Five hinges in each data glove are measured. This pin joins the moving finger shell to the sensor and is also the hinge's bearing on that side.

Along the axis from the shell's outer face, z = 0, outward positive, mm:
- z = -1.8 to 0: shell, with a 5.5 hole cut by two flats 4 apart. Behind it, a 6.2 recess at least 0.35 deep; beyond that is the wearer's finger.
- 0.3 to 2.3: fixed plate, 7 mm bore, its last 0.3 chamfered.
- 2.3 to 3.1: circuit board, 4.6 hole.
- 3.1 to 5.2: sensor rotor, 4 mm D hole, 3.5 across the flat, which is parallel to the shell's flats. It has 0.05 of play all round in the sensor, whose board is screwed down only once the rotor sits centred on the pin.

The shell and plate are plastic. The pivot on the hinge's far side lets the shell shift outward by 0.1 mm at most. The hinge swings up to 105° by hand and sees 62 N across the pin. The sensor must carry none of it. Sweat is present. We make 50 pins a year.

Each section does one job. The key, 0.02 mm over its hole, presses into the shell and turns with it. The journal, 6.95 mm across and 2.1 mm long, runs in the plate and takes the load: 62/(6.95 × 1.7) = 5 MPa on the plastic. It ends 0.2 mm short of the circuit board, more than the 0.1 mm that the shell can shift toward it. The stem, 3.97 mm with a flat, only turns the rotor and passes the board's hole clear. The journal can shift 0.05 mm at most across its bore. The stem's play in the rotor and the rotor's in the sensor give 0.015 + 0.05 = 0.065 mm each way, so the load stays off the sensor.

The journal is wider than the key's hole, so the pin goes in from outside and its shoulder stops on the shell. To hold it from inside, the key's end is drilled 3.2 mm wide and rolled over to a 6 mm flange, 0.3 mm thick, which hides in the recess.

Brass C260 is ductile enough to roll over and stands sweat. I turn the pin from rod and mill its flats in the same clamping, so the key and the D stay parallel. The stem's tip has a 0.3 mm chamfer to find the rotor.

CAD program (CadQuery, mm):

```python
"""Sensor pin, drawn as set. Its key is pressed into the moving shell, up to the shoulder at z = 0, and its hollow end is rolled over inside the shell.
Until then the key is straight and about 2.3 mm long. Its round journal runs in the sensor plate.
Its stem only turns the sensor."""

import math
import cadquery as cq

EAR_GAP = 0.3
PIN_CHAMFER = 0.3
KEY_BORE, KEY_FLATS, KEY_L, KEY_PRESS = 5.5, 4, 1.8, 0.02
KEY_FLANGE, KEY_HOLLOW, DRILL_POINT = (6, 0.3), (3.2, 0.2), 118
JOURNAL_BORE, JOURNAL_PLAY, JOURNAL_END_PLAY = 7, 0.05, 0.2
ROTOR_BORE, ROTOR_FLAT, ROTOR_PLAY = 4, 1.5, 0.03  # Murata SV01A's D hole: 4 mm, 3.5 across the flat
PLATE_T = 2.8
CARRIER_T = 0.8
POT_T = 2.1


def d_section(diameter, flat):
    """A circle with a flat that looks along the plane's -x."""
    return (
        cq.Sketch()
        .circle(diameter / 2)
        .push([(-flat - diameter / 2, 0)])
        .rect(diameter, 2 * diameter, mode="s")
        .reset()
    )


def key_section(grow=0.0):
    return cq.Sketch().circle(KEY_BORE / 2 + grow).rect(KEY_FLATS + 2 * grow, 2 * KEY_BORE, mode="i")


JOURNAL_L = EAR_GAP + PLATE_T - CARRIER_T - JOURNAL_END_PLAY
SENSOR_PIN_TOP = EAR_GAP + PLATE_T + POT_T

stem = (
    cq.Workplane("XY")
    .placeSketch(d_section(ROTOR_BORE - ROTOR_PLAY, ROTOR_FLAT - ROTOR_PLAY / 2))
    .extrude(SENSOR_PIN_TOP)
    .faces(">Z")
    .edges()
    .chamfer(PIN_CHAMFER)
)
journal = cq.Workplane("XY").circle((JOURNAL_BORE - JOURNAL_PLAY) / 2).extrude(JOURNAL_L)
key = cq.Workplane("XY").placeSketch(key_section(KEY_PRESS / 2)).extrude(-KEY_L)
flange = cq.Workplane("XY", origin=(0, 0, -KEY_L)).circle(KEY_FLANGE[0] / 2).extrude(-KEY_FLANGE[1])

hollow_r = KEY_HOLLOW[0] / 2
hollow_top = KEY_HOLLOW[1] - KEY_L
hollow = (
    cq.Workplane("XZ")
    .polyline([
        (0, hollow_top - KEY_L),
        (hollow_r, hollow_top - KEY_L),
        (hollow_r, hollow_top),
        (0, hollow_top + hollow_r / math.tan(math.radians(DRILL_POINT / 2))),
    ])
    .close()
    .revolve(360, (0, 0, 0), (0, 1, 0))
)

result = stem.union(journal).union(key).union(flange).cut(hollow)
```
